A ball screw that lifts a robot's tool hangs in two bearings, one on the other, in a bored block. Something has to keep their outer rings down in the bore.

From the screw's axis and the block's top face:
- The bearings are 26 mm outside, and the upper one stands 0.4 mm proud of the block. Their outer rings offer a face from 21 mm diameter outward; nothing may touch the inner rings.
- A lock nut turns with the screw on the upper inner ring: a 14 mm collar for the first 4 mm, then a hexagon 18.5 mm over its corners.
- The block is 50 mm wide and has two M3 threads, 8 deep, 18 mm to either side of the axis.
- A sheet cover passes 17 mm in front of the axis.

The screw pushes up with 300 N at worst. Twenty a year.

A flat plate across the bore, held at both sides, is the simplest answer. Laser-cut from 3 mm stainless 304 and deburred, it needs no machining or coating.

The hole is 21 mm, so the plate bears on the outer rings only and leaves 3.5 mm all round the nut's collar. The hexagon begins 4 mm above the rings, 1 mm over the plate, and is narrower than the hole as well.

Outside, it is 46 x 30 mm, so it stays 2 mm clear of the cover. The weakest section is beside the hole, where 2 x 4.5 mm is left. With 300 N on the rings and the screws 36 mm apart, the moment is about 150 x (18 - 7.5) = 1,575 N mm, or 117 MPa. The steel yields at about 205.

Since the rings stand proud, hard-driven screws would bend the plate. They are only snugged down, to 0.12 N m, and thread lock keeps them there. That is about 200 N each, so the two hold the rings against the 300 N, and the plate sees 200 x 10.5 / 13.5 = 156 MPa. From about 0.16 N m it would yield.

CAD program (FreeCAD, mm):

```python
"""Bearing retainer, about the screw's axis. Its underside, z = 0, lies on the outer ring, 0.4 mm above the block's top face."""

import FreeCAD as App
import Part
from FreeCAD import Vector


def pm(half, middle=0):
    return (middle - half, middle + half)


CLEAR = {3: 3.4, 4: 4.5, 5: 5.5, 6: 6.6, 8: 9}
RETAINER = (46, 30, 3)
RETAINER_SCREWS = pm(18)

length, width, thickness = RETAINER
plate = Part.makeBox(length, width, thickness, Vector(-length / 2, -width / 2, 0))
corners = [e for e in plate.Edges if abs(e.Vertexes[0].Z - e.Vertexes[1].Z) > thickness / 2]
plate = plate.makeFillet(3, corners)

holes = [Part.makeCylinder(10.5, thickness)]
for x in RETAINER_SCREWS:
    holes.append(Part.makeCylinder(CLEAR[3] / 2, thickness, Vector(x, 0, 0)))

result = plate.cut(holes)
Part.show(result)
```
